The tether of an aircraft's fuelling cover ends in a small fitting that a mechanic fixes to the airframe.

- Datum: the centre of the fixing screw, an M6 with a 12 mm washer.
- Where there is no screw, the fitting hangs on a closed hook of 1.6 mm wire instead.
- The tether is a 0.8 mm wire rope, nylon coated to 1.6 mm, threaded through and closed in a loop of 3.7 mm radius. Its hole's centre must lie 10 to 15 mm from the datum, clear of the washer.
- Pull: 10 N along the tether.
- It swings against painted skin and gloved hands.
- Rain, fuel splash, −54 to +71 °C; 2,000 needed yearly.

Two holes in a flat plate are enough. It is laser cut from 1.2 mm 304 stainless and tumbled, so that its edges don't scratch paint or fray the rope.

The outline is a teardrop. Its large end has a radius of 8.3 mm round a 6.4 mm hole, and so reaches 2.3 mm beyond the washer. The hook's wire passes through the same hole.

The rope's hole is 2.2 mm, 0.6 mm wider than the coated rope, so that it threads easily. It lies 13.2 mm from the screw, which leaves 6.1 mm between its edge and the washer. The small end has a radius of 3.9 mm and leaves 6.6 mm of metal beyond the hole. At 10 N the stress is negligible; the sizes come from the washer and from handling.

The part in CadQuery (millimetres):

```python
"""End plate."""

from math import sqrt
import cadquery as cq

PLATE_T, PLATE_R, PLATE_TIP_R, PLATE_L = 1.2, 8.3, 3.9, 17
PLATE_HOLE_D, ROPE_HOLE_D, ROPE_HOLE_AT = 6.4, 2.2, 13.2


def plate_flank():
    """Where the end plate's straight side leaves its large and its small round."""
    lean = (PLATE_R - PLATE_TIP_R) / PLATE_L
    normal = cq.Vector(sqrt(1 - lean ** 2), -lean)
    return normal * PLATE_R, normal * PLATE_TIP_R - cq.Vector(0, PLATE_L)


head, tip = plate_flank()
plate = (
    cq.Workplane("XY")
    .moveTo(head.x, head.y)
    .lineTo(tip.x, tip.y)
    .threePointArc((0, -PLATE_L - PLATE_TIP_R), (-tip.x, tip.y))
    .lineTo(-head.x, head.y)
    .threePointArc((0, PLATE_R), (head.x, head.y))
    .close()
    .pushPoints([(0, 0)])
    .circle(PLATE_HOLE_D / 2)
    .pushPoints([(0, -ROPE_HOLE_AT)])
    .circle(ROPE_HOLE_D / 2)
    .extrude(PLATE_T)
)

result = plate
```
